- Job: one end of a flexible shaft coupling. It grips a shaft and passes torque to a thin stainless 304 bellows.
- Datum: outer end face, z = 0, on the shaft axis.
- Shaft: plain, 10 h6, enters at z = 0 and may run right through.
- Two M4 × 6 cup-point set screws: radial, at z = 4.5, 90° apart. Each presses with 2,100 N; tops 10.9 mm from the axis when tight, and must lie below the surface.
- Bellows neck: its rim, 20.63 mm across, seats at z = 9.5. Inside, the foot curves in at R0.665 through 115°, then back at R1.335 through 25° to 19.67 mm diameter. The neck is drawn down in place from 24.5 mm and needs backing. Its first root closes in at z = 12.68.
- Bellows crests: 24.5 mm diameter, easily dented.
- Torque: 2 N m, peaks 4 N m.
- Room: 28 mm diameter.
- Oil mist, condensation, -20 to +100 °C.
- 10,000 a year.

The foil neck is 304, so the hub is 304 as well: it welds to the foil and resists damp. Everything but the screw holes is round, so it is turned from bar, with bore, spigot and shoulder in one chucking to run true.

The body is 25 mm in diameter. That buries the tight screws by 1.6 mm and puts the rim just outside the crests, which shields them on a bench. It ends at z = 9.5 in a flat shoulder for the neck's rim.

A 19.67 mm spigot backs the neck. The groove at its root copies the neck's foot, so the foil can be pressed in and held. The spigot is 3 mm long and stops 0.18 mm short of the first root. Its R0.8 nose lets the foil draw over without a sharp edge.

The cross holes run from the surface into the bore only, leaving the far wall whole for the shaft to press on. They have 5 mm countersinks. The bore is reamed to H7 after them, which removes their burrs.

The model, in FreeCAD:

```python
"""Hub."""

import math

import FreeCAD as App
import Part
from FreeCAD import Vector

HUB_D = 25
HUB_L = 9.5
RIM_CHAMFER = 0.4
BORE = 10  # ISO 286 H7, for a plain h6 shaft
BORE_CHAMFER = 0.5
SPIGOT_L = 3  # carries the neck, and has a relief groove at its root in the form of the neck's foot
NOSE_R = 0.8  # the spigot's rounded end, which stays clear of the first root
INNER_CHAMFER = 0.3  # at the inner end of the bore
SCREW_D = 4
SCREW_Z = 4.5
SCREW_SPREAD = 90
SINK_D = 5
PLY, PLIES = 0.055, 3  # thickness and number of the bellows' telescoped tubes
NECK_D = 20
CRIMP_R, CRIMP_ANGLE = 1.5, 25  # the neck's foot is rolled into the spigot's groove, which holds it tight for welding
FLARE_R = 0.5  # its rim turns outward, lies flat on the hub's shoulder and is welded there
WALL = PLIES * PLY
SPIGOT_D = NECK_D - 2 * WALL
FOOT_D = NECK_D + 2 * FLARE_R - 2 * (FLARE_R + CRIMP_R) * (1 - math.cos(math.radians(CRIMP_ANGLE)))


def screw_places(radius):
    """Places on the axes of a hub's two screws, with z pointing out of the hub."""
    outward = App.Placement(Vector(radius, 0, SCREW_Z), App.Rotation(Vector(0, 1, 0), 90))
    return [App.Placement(Vector(), App.Rotation(Vector(0, 0, 1), angle)) * outward for angle in (0, SCREW_SPREAD)]


def arc(centre, radius, start, end):
    """Arc in the XZ plane between two angles in degrees, counted from x towards z."""
    angles = [math.radians(a) for a in (start, (start + end) / 2, end)]
    return Part.Arc(*[centre + Vector(radius * math.cos(a), 0, radius * math.sin(a)) for a in angles])


def neck_foot(inset, z):
    """Flare and crimp of a neck that stands on a shoulder at z, inset from the neck's outside."""
    flare_centre = Vector(FOOT_D / 2, 0, z + WALL + FLARE_R)
    lean = math.radians(CRIMP_ANGLE)
    crimp_centre = flare_centre + Vector(-math.cos(lean), 0, math.sin(lean)) * (FLARE_R + CRIMP_R)
    flare = arc(flare_centre, FLARE_R + inset, 270, 180 - CRIMP_ANGLE)
    crimp = arc(crimp_centre, CRIMP_R - inset, -CRIMP_ANGLE, 0)
    return flare, crimp


top = HUB_L + SPIGOT_L
flare, crimp = neck_foot(WALL, HUB_L)
nose = arc(Vector(SPIGOT_D / 2 - NOSE_R, 0, top - NOSE_R), NOSE_R, 0, 90)
outline = Part.makePolygon([
    nose.EndPoint,
    Vector(BORE / 2 + INNER_CHAMFER, 0, top),
    Vector(BORE / 2, 0, top - INNER_CHAMFER),
    Vector(BORE / 2, 0, BORE_CHAMFER),
    Vector(BORE / 2 + BORE_CHAMFER, 0, 0),
    Vector(HUB_D / 2 - RIM_CHAMFER, 0, 0),
    Vector(HUB_D / 2, 0, RIM_CHAMFER),
    Vector(HUB_D / 2, 0, HUB_L - RIM_CHAMFER),
    Vector(HUB_D / 2 - RIM_CHAMFER, 0, HUB_L),
    flare.StartPoint,
])
spigot = Part.LineSegment(crimp.EndPoint, nose.StartPoint)
section = Part.Wire([curve.toShape() for curve in (flare, crimp, spigot, nose)] + outline.Edges)
hub = Part.Face(section).revolve(Vector(0, 0, 0), Vector(0, 0, 1), 360)

down = Vector(0, 0, -1)
screw_hole = Part.makeCylinder(SCREW_D / 2, HUB_D / 2, Vector(0, 0, 0), down).fuse(
    Part.makeCone(SINK_D / 2, 0, SINK_D / 2, Vector(0, 0, 0), down)
)
for place in screw_places(HUB_D / 2):
    hub = hub.cut(screw_hole.transformed(place.toMatrix()))

result = hub
Part.show(result)
```
